This is the front half of a storage tub under a desktop robot; the same part, turned round, is the rear half, and they meet at y = 0. Measured from the robot's centre at table level, two end sections carry it on flat sills at z = 13 mm, with M3 threads at (±100, -72) and (±100, -16). Their seams run at x = ±110 forward to y = -88, then outward at 45 degrees. Its outside continues theirs: y = -146.5 at z = 13, -156.5 from z = 49 to 59, then 3.5 mm further in up to a rim at 68. A 3 mm lid, the work plate, 296 mm from front to rear and notched at its corners for four posts, with flanks at x = ±136.5 and y = ±77, lies flush in the rim. Tipped up, its rear edge must be held 110 mm behind the centre, 5 mm below its resting level. Small tools and spare legs are kept inside, in rooms up to 45 °C. We need 200 a year, from printers with 300 mm beds.

At 200 a year a mould doesn't pay, so the part is printed in PLA on its floor. It is 292 mm wide and fits the bed. The walls lean out 10 mm in 36, about 15 degrees, and need no support.

The floor is 6 mm thick. Four counterbores leave 3 mm under the screw heads, which sink below the floor, so nothing stored catches on them.

A 4 mm ledge carries the lid's edge. Two rails, 4 mm thick at x = ±55, carry its middle and part the storage into three bays. Each rail has a step 110 mm from the centre: an upright face 5 mm high, with a slope that runs back up over 30 mm. In the half that is turned to the rear, the tipped lid's edge drops against these faces. The front half has the same steps and doesn't use them; that is the price of one design for both. A gap of 0.2 mm is left at the side seams.

CAD program (FreeCAD, mm):

```python
"""Base middle. The front half of the storage; turned round, the rear half."""

import math
import FreeCAD as App
import Part
from FreeCAD import Vector

ROOT2 = math.sqrt(2)
FAR = 500
PLAY = 0.2
EDGE_R = 0.8
M3_CLEAR = 3.4
BASE_PLAN = (181.5, 191, 156.5, 156.5, 52, 22)
Z_TUB = 13
Z_KNEE = 49
Z_STEP = 59
Z_RIM = 68
TUB_TAPER = 10
TUB_FLOOR, TUB_GRIP = 6, 3
STEP, RIM_T, LEDGE = 3.5, 4.5, 4
SEAM_T, SEAM_X = 15.5, 110  # the seam runs in at 45 degrees, then straight across the floor
RAIL_X, RAIL_T = 55, 4
STAY_Y, STAY_H, STAY_L = 110, 5, 30  # the step in each rail that keeps the work plate tipped up
SILL_SCREWS = [(100, y) for y in (-72, -16, 16, 72)]
PLATE_T = 3
PLATE_PLAY = 0.5
NOTCH_X = 136.5  # flanks square to the sides pass the posts at any tilt; the base fills the small corners that they leave


def outline(plan, inset=0, z=0):
    """The eight-sided plan of the base, drawn in by the inset."""
    x, r, front, rear, side_r, end_r = (v - inset for v in plan)
    reach = r * ROOT2
    half = [(reach - front, -front, end_r), (x, x - reach, side_r), (x, reach - x, side_r), (reach - rear, rear, end_r)]
    corners = half + [(-a, b, radius) for a, b, radius in half[::-1]]
    points = [Vector(a, b, z) for a, b, _ in corners]
    turn = math.pi / 8  # half the turn at each corner
    arcs = []
    for i, (_, _, radius) in enumerate(corners):
        p = points[i]
        back = (points[i - 1] - p).normalize()
        ahead = (points[(i + 1) % len(points)] - p).normalize()
        inward = (back + ahead).normalize()
        trim = radius * math.tan(turn)
        arcs.append((p + back * trim, p + inward * (radius / math.cos(turn) - radius), p + ahead * trim))
    edges = []
    for i, arc in enumerate(arcs):
        edges.append(Part.LineSegment(arcs[i - 1][2], arc[0]).toShape())
        edges.append(Part.Arc(*arc).toShape())
    return Part.Wire(edges)


def tier(inset, z, top):
    """An upright slab of the base with its top edge rounded."""
    slab = Part.Face(outline(BASE_PLAN, inset, z)).extrude(Vector(0, 0, top - z))
    return slab.makeFillet(EDGE_R, [e for e in slab.Edges if e.CenterOfMass.z > top - 0.01])


def wedge(x, t, height):
    """All on the right that lies beyond x and between the two planes at t."""
    points = [(x, t * ROOT2 - x), (FAR, t * ROOT2 - FAR), (FAR, FAR - t * ROOT2), (x, x - t * ROOT2)]
    polygon = Part.makePolygon([Vector(a, b, 0) for a, b in points + points[:1]])
    return Part.Face(polygon).extrude(Vector(0, 0, height))


def plate_room():
    """The recess for the work plate, as far out as the flanks of its notches."""
    z = Z_RIM - PLATE_T
    flank = NOTCH_X + PLATE_PLAY
    room = Part.Face(outline(BASE_PLAN, STEP + RIM_T, z)).extrude(Vector(0, 0, PLATE_T))
    return room.common(Part.makeBox(2 * flank, 2 * FAR, 2 * PLATE_T, Vector(-flank, -FAR, z - PLATE_T / 2)))


def tub():
    """The tub: tapered wall, stepped rim, and the ledge for the work plate."""
    body = Part.makeLoft([outline(BASE_PLAN, TUB_TAPER, Z_TUB), outline(BASE_PLAN, 0, Z_KNEE)], True, True)
    body = body.fuse(tier(0, Z_KNEE, Z_STEP)).fuse(tier(STEP, Z_STEP, Z_RIM)).removeSplitter()
    inside = Part.makeLoft([
        outline(BASE_PLAN, TUB_TAPER + TUB_FLOOR, Z_TUB + TUB_FLOOR),
        outline(BASE_PLAN, STEP + RIM_T + LEDGE, Z_RIM - PLATE_T),
    ], True, True)
    return body.cut(inside).cut(plate_room())


# rails part the storage into three bays that open at the top, and carry the work plate
top, wall_y = Z_RIM - PLATE_T, BASE_PLAN[2] - TUB_TAPER - TUB_FLOOR / 2
profile = [
    (0, Z_TUB), (0, top), (STAY_L - STAY_Y, top), (-STAY_Y, top - STAY_H),
    (-STAY_Y, top), (-wall_y - TUB_FLOOR, top), (-wall_y, Z_TUB),
]
polygon = Part.makePolygon([Vector(RAIL_X - RAIL_T / 2, y, z) for y, z in profile + profile[:1]])
rail = Part.Face(polygon).extrude(Vector(RAIL_T, 0, 0))
part = tub().multiFuse([rail, rail.translated(Vector(-2 * RAIL_X, 0, 0))]).removeSplitter()

part = part.common(Part.makeBox(FAR, FAR, 2 * Z_RIM, Vector(-FAR / 2, -PLAY / 2 - FAR, 0)))
side = wedge(SEAM_X - PLAY, SEAM_T - PLAY, 2 * Z_RIM)
part = part.cut(side)
part = part.cut(side.rotated(Vector(0, 0, 0), Vector(0, 0, 1), 180))

for x, y in SILL_SCREWS:
    if y < 0:
        for sx in (-1, 1):
            part = part.cut(Part.makeCylinder(M3_CLEAR / 2, TUB_FLOOR, Vector(sx * x, y, Z_TUB)))
            part = part.cut(Part.makeCylinder(6.5 / 2, TUB_FLOOR, Vector(sx * x, y, Z_TUB + TUB_GRIP)))

result = part.removeSplitter()
Part.show(result)
```
